- Lower half of a resin mixing chamber, taken off for cleaning. 40 a year.
- Datum: the valve block's underside, on the rotor's axis; sizes run downward.
- The block has a 25 mm chamber, a recess 33 mm across and 2 mm deep around it, and four M4 threads on 21 x 48 mm.
- The rotor's pins sweep 22 mm; its tip is at 49 mm.
- A nozzle screws in from below: M10 x 1 stud, 10 mm long, with a 19 mm collar.
- A purge fitting, M10 x 1 with a 6 mm stud and a hexagon 14 mm across flats, enters from the front at 35 mm.
- The joint is sealed by a 27 x 1.5 O-ring and must hold 6 bar.
- Reacting polyurethane, then warm wash water and air.
- Stay within 35 mm of the axis.

It is round and wetted, so I turn it from 303 stainless bar, which cuts cleanly and stands the wash water. The bore carries on the block's 25 mm, 1.5 mm clear of the pins, to a floor at 51 mm, 2 mm below the rotor. Another 10 mm of metal takes the nozzle's whole thread. Outside, the cup tapers to the nozzle's 19 mm collar, so drips run off.

Only the 62 mm flange may seat. The pilot enters the recess but stops 0.2 mm short of its floor. A step inside its rim leaves 1.15 mm for the 1.5 mm O-ring, a squeeze of about a quarter. Six bar over 30 mm pushes with 424 N, or 106 N a screw.

A milled flat, 1.5 mm deep, seats the purge fitting. It leaves 7 mm of wall, so the 6 mm stud stops short of the chamber and the pins. The fitting's hexagon measures 16.2 mm over its corners: in a flat 16 mm high they would catch the upper and lower edges by 0.08 mm a side as it turns, and it couldn't seat. So I mill the flat 18 mm high, which clears them by 0.9 mm a side.

The model, in build123d:

```python
"""Mixing cup. z = 0 is its lower end, 61 mm below the block's underside, and z runs up. The constants in _Z are heights above the machine's floor."""

from build123d import *

RIGHT = (1, 0, 0)
BACK = (0, 1, 0)
FRONT = (0, -1, 0)
UP = (0, 0, 1)
BOTH, CUT = (-1, 1), Mode.SUBTRACT


def grid(dx, dy, x=0, y=0):
    return [(x + i * dx / 2, y + j * dy / 2) for i in BOTH for j in BOTH]


CLEAR = {3: 3.4, 4: 4.5, 5: 5.5, 6: 6.6, 8: 9, 10: 11}  # ISO 273, medium
LEAD_IN = 0.5
PORT = 10
CUP_Z = 914
VALVE_Z = 975
SPIGOT = 2
CHAMBER_D = 25
CHAMBER_Z = (924, 1000)
CUP_D, CUP_FLANGE, CUP_PILOT, CUP_SCREWS, PURGE_Z = 42, (62, 5), 33, grid(21, 48), 940
CUP_RELIEF = 0.2  # over the cup's pilot, so that only the flange seats
PURGE_FLAT = (1.5, 18)  # depth, and a height that clears the corners of the fitting's hexagon
NOZZLE_COLLAR = 19


def plane(x=0, y=0, z=0, normal=UP, across=None):
    """A sketch plane; its x runs along the piece's x, or along y where it faces sideways."""
    return Plane((x, y, z), x_dir=across or (BACK if abs(tuple(normal)[0]) > 0.99 else RIGHT), z_dir=normal)


def at(x=0, y=0, z=0, normal=UP, across=None):
    return plane(x, y, z, normal, across).location


def on(points, z=0, normal=UP):
    """Places for screws or holes at points of a level face."""
    return [at(x, y, z, normal) for x, y in points]


def rects(base, w, h, points=((0, 0),), r=0, bevel=0):
    with BuildSketch(base) as sketch:
        with Locations(*points):
            RectangleRounded(w, h, r) if r else Rectangle(w, h)
        if bevel:
            chamfer(sketch.vertices(), bevel)
    return sketch.sketch


def outline(base, *corners, r=0):
    """A closed outline that faces the way its plane does."""
    area = sum(a[0] * b[1] - a[1] * b[0] for a, b in zip(corners, corners[1:] + corners[:1]))
    with BuildSketch(base) as sketch:
        Polygon(*(corners if area > 0 else corners[::-1]), align=None)
        if r:
            fillet(sketch.vertices(), r)
    return sketch.sketch


def half_section(*corners):
    """The section of a round piece, from (diameter, z) corners."""
    return outline(Plane.XZ, *[(d / 2, z) for d, z in corners])


def holes(places, d, depth):
    with Locations(*places):
        Cylinder(d / 2, depth, align=(Align.CENTER, Align.CENTER, Align.MAX), mode=CUT)


def cup_section():
    top, (flange, t), floor = VALVE_Z - CUP_Z, CUP_FLANGE, CHAMBER_Z[0] - CUP_Z
    rim = top + SPIGOT - CUP_RELIEF
    outside = [(NOZZLE_COLLAR, 0), (CUP_D, 9), (CUP_D, top - t), (flange, top - t), (flange, top), (CUP_PILOT - 0.04, top), (CUP_PILOT - 0.04, rim - LEAD_IN), (CUP_PILOT - 1, rim)]
    return outside, [(PORT, 0), (PORT, floor), (CHAMBER_D, floor), (CHAMBER_D, top + 0.85), (30, top + 0.85), (30, rim)]


outside, bore = cup_section()
with BuildPart() as cup:
    revolve(half_section(*outside, *bore[::-1]), Axis.Z)
    holes(on(CUP_SCREWS, VALVE_Z - CUP_Z), CLEAR[4], CUP_FLANGE[1])
    purge = plane(0, -CUP_D / 2, PURGE_Z - CUP_Z, FRONT)
    extrude(rects(purge, CUP_D, PURGE_FLAT[1]), -PURGE_FLAT[0], mode=CUT)
    holes([purge.location], PORT, CUP_D / 2)

result = cup.part
```
